A six-axis table-top research arm, 1,200 a year, needs a foot that bolts to a bench with four M6 screws on a 100 mm square, within a 150 mm square, and takes 40 N m of tipping. Measured from the arm's vertical axis and up from the bench, it centres a drum (102.96 mm spigot ending at 6.8, shoulder at 8, four M3 threads on a 109 mm circle at 45°) and a motor stand (80.96 mm spigot ending at 4, shoulder at 6.5, five M3 screws from below on an 89 mm circle, at 60° to 300°), and carries a connector box at 8 with M3 threads at x 57.5, y ±28.5. A 56 mm square circuit board lies with its underside at 3.5, on M2.5 screws in a 48 mm square, with solder joints beneath it; nothing may stand out below.

The tipping load is small: 40 N m over two pairs of bench screws 100 mm apart is 40 / (2 × 0.1) = 200 N a screw. The neighbours' faces decide the rest. I mill the plate from 6061 in two set-ups, 124 mm square and 8 mm thick, which leaves 12 mm from each bench screw's centre to the edge.

From above come the bores: 103 mm wide and 1.5 deep for the drum, 81 mm down to 3.5 for the stand, and 80 mm down to 2. That last step gives the board's solder joints 1.5 mm of air, and four 6 mm posts left standing in it carry the board. Their threads run right through the plate. Through the 1.6 mm board, 5 mm screws would end only 3.5 + 1.6 - 5 = 0.1 mm above the bench, and one at its upper limit of 5.24 mm would stand out by 0.14 mm. I therefore hold the board with M2.5 screws 4 mm long, which end 1.1 mm above the bench and still have 2.4 mm of thread.

From below, the drum's and box's screws are countersunk. The stand's cap screws have heads 3 mm high, so their counterbores are 3.3 mm deep, and the foot lies flat on the bench.

The part in CadQuery (millimetres):

```python
"""Base plate."""

import cadquery as cq

LEAD = 0.3
CLEAR = {2: 2.4, 2.5: 2.9, 3: 3.4, 4: 4.5, 5: 5.5, 6: 6.6}  # ISO 273 medium
COUNTERBORE = {2.5: 5, 3: 6, 4: 7.5}
SINK = 2.24  # ISO 10642 head, in diameters
BOLT_R, BOLTS = 44.5, 6  # the drive on the motor stand
PLATE, PLATE_H, PLATE_R, BOLT_SQUARE = 124, 8, 12, 100  # four M6 on a 100 square
BASE_PILOT_R = 51.5
BASE_PILOT_Z = 6.5
BASE_SCREW_R = 54.5
WELL_D, WELL_Z = 81, 2  # room for the interface board
INTERFACE_HOLES = (48, 48)
INTERFACE_Z = 3.5
BOX_SCREWS = [(57.5, y) for y in (-28.5, 28.5)]

plate = (
    cq.Workplane("XY")
    .box(PLATE, PLATE, PLATE_H, centered=(True, True, False))
    .edges("|Z")
    .fillet(PLATE_R)
    .faces(">Z")
    .edges()
    .chamfer(0.8)
)

# pilot, well and M6 holes from the top
for d, floor in [(2 * BASE_PILOT_R, BASE_PILOT_Z), (WELL_D, INTERFACE_Z), (WELL_D - 1, WELL_Z)]:
    plate = plate.faces(">Z").workplane(origin=(0, 0, 0)).hole(d, PLATE_H - floor)
plate = (
    plate.faces(">Z")
    .workplane(origin=(0, 0, 0))
    .rarray(BOLT_SQUARE, BOLT_SQUARE, 2, 2)
    .cskHole(CLEAR[6], CLEAR[6] + 2 * LEAD, 90)
)

# pads for the interface board
pads = (
    cq.Workplane("XY", origin=(0, 0, WELL_Z))
    .rarray(*INTERFACE_HOLES, 2, 2)
    .circle(3)
    .extrude(INTERFACE_Z - WELL_Z)
)
plate = plate.union(pads)

# screw holes from below
plate = (
    plate.faces("<Z")
    .workplane(origin=(0, 0, 0))
    .rarray(*INTERFACE_HOLES, 2, 2)
    .hole(2.5)  # M2.5 right through, for screws 4 mm long: 5 mm ones could stand out below
)
plate = (
    plate.faces("<Z")
    .workplane(origin=(0, 0, 0))
    .polarArray(BASE_SCREW_R, 45, 360, 4)
    .cskHole(CLEAR[3], SINK * 3, 90)
)
plate = (
    plate.faces("<Z")
    .workplane(origin=(0, 0, 0))
    .pushPoints(BOX_SCREWS)
    .cskHole(CLEAR[3], SINK * 3, 90)
)
plate = (
    plate.faces("<Z")
    .workplane(origin=(0, 0, 0))
    .polarArray(BOLT_R, 360 / BOLTS, 360 - 2 * 360 / BOLTS, BOLTS - 1)
    .cboreHole(CLEAR[3], COUNTERBORE[3], 3.3)
)

result = plate
```
